- Job: holds the magnets of an outrunner drone motor and closes the magnetic path behind them.
- Datum: the underside of the lid's flange, measured downward.
- Lid: flange 46 mm across, with a 43.96 mm spigot that reaches 1.5 mm down at full size. The ring is bonded to it.
- Magnets: a set 43.94 mm across, from 4.3 to 18.3 mm down, bonded inside; 15 g in all.
- Below: the fixed motor base begins at 20.3 mm and must not be touched.
- Torque to the lid 0.54 N m; speed up to 8,880 rpm.
- Outdoors, dry, in plain view on the aircraft.
- 12,000 a year.

The magnetic path rules out aluminium: the flux from each magnet has to return through this wall to its neighbours. Mild steel does that cheaply.

The bore is 44 mm, a few hundredths over magnets and spigot, which is room for adhesive. The outside follows the lid's flange at 46 mm and leaves a 1 mm wall. At full speed, magnets and ring together stretch it with only about 6 MPa. The bond to the spigot sees 0.54 / 0.022 = 25 N on some 207 mm², or 0.12 MPa.

At 18.8 mm long, the ring covers the magnets with 0.5 mm to spare and stays 1.5 mm clear of the base. It is turned from tube, so little metal is cut away, with a small chamfer at the lower edge. Bare S235 would rust outdoors, so it is lacquered.

The part in FreeCAD (millimetres):

```python
"""Rotor ring. Z points up; the underside of the lid's flange, the brief's datum, is at Z = 29.8."""

import FreeCAD as App
import Part
from FreeCAD import Vector

ROTOR_RING = [(45.6, 11), (46, 11.2), (46, 29.8)], [(44, 11), (44, 29.8)]


def half_section(outside, inside):
    """Half the section of a turned piece."""
    points = [Vector(d / 2, 0, z) for d, z in outside + inside[::-1]]
    return Part.Face(Part.makePolygon(points + points[:1]))


profile = ROTOR_RING

result = half_section(*profile).revolve(Vector(0, 0, 0), Vector(0, 0, 1), 360)
Part.show(result)
```
